Four rod locks that hold a press head stand on this part, between two gantry beams. From the middle of its bay, 824 x 355 mm: the beams run lengthwise, their flat undersides 96 to 144 mm to front and rear, with M8 threads at 120 mm, in the middle and 370 mm to either side. The 25 mm rods pass at 330 mm left and 110 mm right, 45 mm to front and rear; each lock has four M8 screws, 48 mm lengthwise and 22 mm crosswise from its rod. A bridge 136 mm deep and a sliding cylinder pass through between 234 mm left and 9 mm right. Each left lock pulls up with as much as 8.4 kN, each right one with 3.9 kN. The head's top plate rises to 12 mm below the beams. 120 a year.

Put under the beams, the plate is pressed against them by the locks' pull, and its own screws carry little more than weight. The head's top plate leaves 12 mm there, so it is 10 mm thick and its M8 screws are countersunk from below.

The plate measures 820 x 350 mm. A 270 x 160 mm opening passes the bridge with 12 mm at front and rear. Rod holes are 28 mm, so the rods never touch, and the locks' screws have 10 mm of thread.

Left of the opening 165 mm of plate remains, 149 mm beside the screw holes. The pull acts 96 - 45 = 51 mm from the beam's flat: 8350 x 51 = 426 N m. Over 149 x 10² / 6 = 2483 mm³ that is 171 MPa. S355 gives a factor of two, where S235 would leave 1.4. The plate is laser-cut, drilled in a jig and zinc-plated.

CAD program (FreeCAD, mm):

```python
"""Mounting plate."""

import FreeCAD as App
import Part
from FreeCAD import Vector

CLEAR = {4: 4.5, 5: 5.5, 6: 6.6, 8: 9, 10: 11, 12: 13.5, 16: 17.5}
SUNK = 2.24  # ISO 10642 head, in diameters
BOTH = (-1, 1)  # front and rear, or left and right
BEAM_Y = 120
HEAD_X = 135
MOUNT_X, MOUNT_HALF, MOUNT_T, MOUNT_SCREWS_X, MOUNT_OPENING = (-240, 580), 175, 10, (-200, 170, 540), (270, 160)
GUIDE_D = 25
GUIDE_X = 60
GUIDES = (220, 45)
LOCK_SCREWS = (48, 22)


def corners(x, y, z=0):
    return [Vector(a * x, b * y, z) for a in BOTH for b in BOTH]


def within(frames, places):
    return [frame + place for frame in frames for place in places]


def drill(part, d, places, depth):
    return part.cut([Part.makeCylinder(d / 2, 2 * depth, p - Vector(0, 0, depth)) for p in places])


def sink(part, m, places, depth):
    """Countersunk clearance holes."""
    part = drill(part, CLEAR[m], places, depth)
    height = (SUNK * m - CLEAR[m]) / 2
    return part.cut([Part.makeCone(SUNK * m / 2, CLEAR[m] / 2, height, p) for p in places])


def slab(length, width, t, r=5):
    """A plate that stands on z = 0."""
    box = Part.makeBox(length, width, t, Vector(-length / 2, -width / 2, 0))
    upright = [e for e in box.Edges if e.BoundBox.ZLength > t / 2]
    return box.makeFillet(r, upright)


def window(part, length, width, place, depth, r=5):
    return part.cut(slab(length, width, 2 * depth, r).translated(place - Vector(0, 0, depth)))


MOUNT_CENTRE = sum(MOUNT_X) / 2
GUIDE_PLACES = within([Vector(GUIDE_X - HEAD_X, 0, 0)], corners(*GUIDES))
LOCK_SCREW_PLACES = corners(*LOCK_SCREWS)


def make_mounting_plate():
    axis = Vector(HEAD_X - MOUNT_CENTRE, 0, 0)
    part = slab(MOUNT_X[1] - MOUNT_X[0], 2 * MOUNT_HALF, MOUNT_T)
    part = window(part, *MOUNT_OPENING, Vector(GUIDE_X - MOUNT_CENTRE, 0, 0), MOUNT_T, 15)
    part = drill(part, GUIDE_D + 3, within([axis], GUIDE_PLACES), MOUNT_T)
    part = drill(part, 8, within(within([axis], GUIDE_PLACES), LOCK_SCREW_PLACES), MOUNT_T)
    return sink(part, 8, [Vector(x - MOUNT_CENTRE, s * BEAM_Y, 0) for x in MOUNT_SCREWS_X for s in BOTH], MOUNT_T)


result = make_mounting_plate()
Part.show(result)
```
